The kicking lever of a soccer robot swings 40 degrees on this shaft. All distances are from the robot's mid-plane, the same on both sides.

The lever's hub has a bronze bush at each end, 8.05 mm in bore and 10 long, centred 34.6 out. A side plate, 6 mm thick with a reamed 8.05 hole, supports the shaft 43 out. Further on, a hanger on the robot's front wall has its inner face 142 out, with a 4.5 mm hole on the shaft's line for a screw from outside. The shaft must not slide or turn, and should tie the two hangers together.

When the lever hits its stop, each bush may press with 1.2 kN. The bushes run dry, so the surface must be smooth and hard. Six a year.

The side plates stand close to the bushes, so the shaft can be thin. Each bush's 1.2 kN acts 8.4 mm from its plate and makes 10 N m. On 8 mm diameter that is 200 MPa, too near the yield of mild steel for repeated blows, and easy for tempered 420 stainless.

Ground bar is bought in that state. It already has the finish and the size that bronze bushes want, so the shop only saws it and works the ends, with chamfers of 0.5 mm.

The length is 284 mm, exactly the distance between the hangers. Each end has an M4 thread, 12 mm deep. A screw through each hanger pulls it against the shaft's end face, which stops the shaft from sliding and turning and makes it a tie between the front walls. The threads lie far outside the bent length, so they don't weaken it.

The model, in CadQuery:

```python
"""Lever shaft."""

import math
import cadquery as cq

PITCH = {3: 0.5, 4: 0.7, 5: 0.8, 8: 1.25, 12: 1.75}
CORE = {3: 2.5, 4: 3.3, 5: 4.2, 8: 6.8, 12: 10.2}
DRILL_POINT = 118
LEAD_IN = 0.5
LEVER_SHAFT_D = 8
TIE_TAP = 12
HANGER_Y = 142


def tap(d, depth):
    """Blind threads; the drill goes three pitches deeper."""
    core = CORE[d] / 2
    drilled = depth + 3 * PITCH[d]
    tip = core / math.tan(math.radians(DRILL_POINT / 2))
    return (
        cq.Workplane("XZ")
        .polyline([
            (0, 0),
            (d / 2, 0),
            (d / 2, -depth),
            (core, -depth),
            (core, -drilled),
            (0, -drilled - tip),
        ])
        .close()
        .revolve(360, (0, 0, 0), (0, 1, 0))
    )


d = LEVER_SHAFT_D
length = 2 * HANGER_Y
screw = 4

tapped_hole = tap(screw, TIE_TAP).translate((0, 0, length / 2))

rod = (
    cq.Workplane("XY")
    .cylinder(length, d / 2)
    .edges("%CIRCLE")
    .chamfer(LEAD_IN)
    .cut(tapped_hole)
    .cut(tapped_hole.mirror("XY"))
)

result = rod
```
